Design the fixed axle on which one front wheel of a 1 t driverless stacker turns. It stands out from a 20 mm steel side plate, and can be entered from inside. Measured outward from the plate's outer face, two 6208 bearings (40 x 80 x 18) sit side by side from 20 to 56 mm. A self-locking M40 x 1.5 nut, 11 mm high, clamps them, and the wheel's outer face is at 73 mm. The tyre's middle lies at 38 mm and brings 17 kN upward, with up to 1.5 kN of side thrust at a radius of 105 mm. Yearly need: 400.

The axle is a cantilever, so its diameter steps down outward with the bending moment. It is turned from S355 bar, which also welds well to the plate.

A 70 mm head, 12 thick, sits against the plate's inner face. It sets the depth and gives the weld a long ring. From there a 50 mm shank passes through the plate to the bearings' shoulder at 20 mm.

At that shoulder the 40 mm seat sees 17,000 x 18 + 1,500 x 105 = 464 Nm; over 6,283 mm³, that is 74 MPa. The weld is at the head, so the shank is worst there: 17,000 x 58 + 1,500 x 105 = 1,144 Nm, over 12,272 mm³, is 93.

The seat is 40.01 mm, for a tight inner ring. A 3 mm groove of 37.6 mm straddles the bearings' end, so the nut can run up to the ring. The thread ends at 71 mm, 2 inside the wheel's face.

The model, in CadQuery:

```python
"""Stub axle. z points outward, from the wheel's inner face: 3 mm outside the plate's outer face."""

import cadquery as cq

SIDE_Y, SIDE_T = 475, 20  # outer face and thickness of the side plates
BAY_Y = SIDE_Y - SIDE_T
WHEEL_Y = 478
WHEEL_SEAT = 17
WHEEL_BEARING = (40, 80, 18)  # 6208-2RS

AXLE_NUT_Z = WHEEL_SEAT + 2 * WHEEL_BEARING[2]
AXLE_ROOT = BAY_Y - WHEEL_Y
AXLE_THREAD = 40
AXLE_RELIEF = (37.6, (AXLE_NUT_Z - 1.5, AXLE_NUT_Z + 1.5))
AXLE_PROFILE = [(0, AXLE_ROOT - 12), (34, AXLE_ROOT - 12), (35, AXLE_ROOT - 11), (35, AXLE_ROOT), (25, AXLE_ROOT), (25, WHEEL_SEAT - 0.5), (24.5, WHEEL_SEAT),
                (20.005, WHEEL_SEAT), (20.005, AXLE_RELIEF[1][0] - 1), (AXLE_THREAD / 2, AXLE_RELIEF[1][0]), *((AXLE_RELIEF[0] / 2, z) for z in AXLE_RELIEF[1]),
                (AXLE_THREAD / 2, AXLE_RELIEF[1][1]), (AXLE_THREAD / 2, 67), (AXLE_THREAD / 2 - 1, 68), (0, 68)]  # bearing seats k6

axle = cq.Workplane("XZ").polyline(AXLE_PROFILE).close().revolve(360, (0, 0, 0), (0, 1, 0))

result = axle
```
